Four pH electrodes wait in storage solution between measurements, and a gantry picks them up by their heads. Each is 12 in diameter and 150 long; the head, 16 across, begins 110 from the tip. The fingers need 40 between neighbours' centres and close from front and back.

Design the holder. It stands on a deck with M6 threads at x ±100 from its centre, and the row runs along x. M6 x 20 screws are in stock, and the deck is 12 thick. Each electrode needs its own bath, at least 40 deep, and may lean 1.5° at most. The solution is salty, and acid may splash. Ten a year.

Ten pieces a year do not pay for a mould, so the stand is a length of polypropylene bar, 230 x 40 x 60, with everything drilled from the top in one clamping. Polypropylene withstands salt solution and splashes of acid.

Four wells, 40 apart, are 13 wide and 52 deep, over a floor of 8. An electrode of 12 has 1 of play over about 44 of guided length, so it leans 1.3° at most. Chamfers open each mouth to 16 for the returning tip. The heads stay 58 above the block, free for the fingers.

The screw holes at ±100 have access bores of 11 down to seats 10 above the deck. An M6 x 20 then has 10 of thread in the 12 mm deck, and the bar needs no separate flange.

CAD program (build123d, mm):

```python
"""Electrode stand."""

from typing import NamedTuple
from build123d import *

Z = Vector(0, 0, 1)
ON = (Align.CENTER, Align.CENTER, Align.MIN)
CUT = Mode.SUBTRACT
TAPPING = 4.8
CLEARANCE = {3: 3.4, 4: 4.5, TAPPING: 5.5, 5: 5.5, 6: 6.6, 8: 9, 10: 11}
COUNTERBORE = {3: 6.5, 4: 8, TAPPING: 11, 5: 10, 6: 11, 8: 15, 10: 18}


class Screws(NamedTuple):
    """A set of like screws: thread, length, what lies between head and thread, where the shanks point, and where the heads bear."""

    size: float
    length: float
    grip: float
    way: Vector
    seats: list

    def moved(self, place):
        return self._replace(way=turned(place, self.way), seats=[carried(place, seat) for seat in self.seats])

    def only(self, *which):
        return self._replace(seats=[self.seats[k] for k in which])


def carried(place, point):
    return (place * Pos(*point)).position


def turned(place, way):
    return carried(place, way) - place.position


GRID = 200
WELL_D = 16.5
WELL_MOUTH = 19.5
LEAD_IN = 0.5  # the chamfer if no size is given; the wells give their own
ELECTRODE_WELLS = [(40 * (k - 1.5), 0) for k in range(4)]


def rods(d, starts, way, length, mode=Mode.ADD):
    with Locations(*[Plane(start, z_dir=way) for start in starts]):
        Cylinder(d / 2, length, align=ON, mode=mode)


def holes(d, starts, way, depth):
    rods(d, starts, way, depth, CUT)


def clear(screws, sunk=0):
    """Clearance holes, with a counterbore or an access hole that reaches so far behind the heads."""
    holes(CLEARANCE[screws.size], screws.seats, screws.way, screws.grip)
    if sunk:
        holes(COUNTERBORE[screws.size], screws.seats, -screws.way, sunk)


def lead_in(d, mouths, way, size=LEAD_IN):
    """A chamfer at the mouths of holes that run along the way."""
    with Locations(*[Plane(mouth, z_dir=way) for mouth in mouths]):
        Cone(d / 2 + size, d / 2, size, align=ON, mode=CUT)


def wells(points, z, depth, d=WELL_D):
    mouths = [(x, y, z) for x, y, *_ in points]
    holes(d, mouths, -Z, depth)
    lead_in(d, mouths, -Z, (WELL_MOUTH - WELL_D) / 2)


RINSE_SCREWS = Screws(6, 20, 10, -Z, [(x, 0, 10) for x in (-GRID / 2, GRID / 2)])
RINSE_H = 60
RINSE_FLOOR = 8
RINSE_WELL = 13

with BuildPart() as stand:
    Box(230, 40, RINSE_H, align=ON)
    wells(ELECTRODE_WELLS, RINSE_H, RINSE_H - RINSE_FLOOR, RINSE_WELL)
    clear(RINSE_SCREWS, RINSE_H)

result = stand.part
```
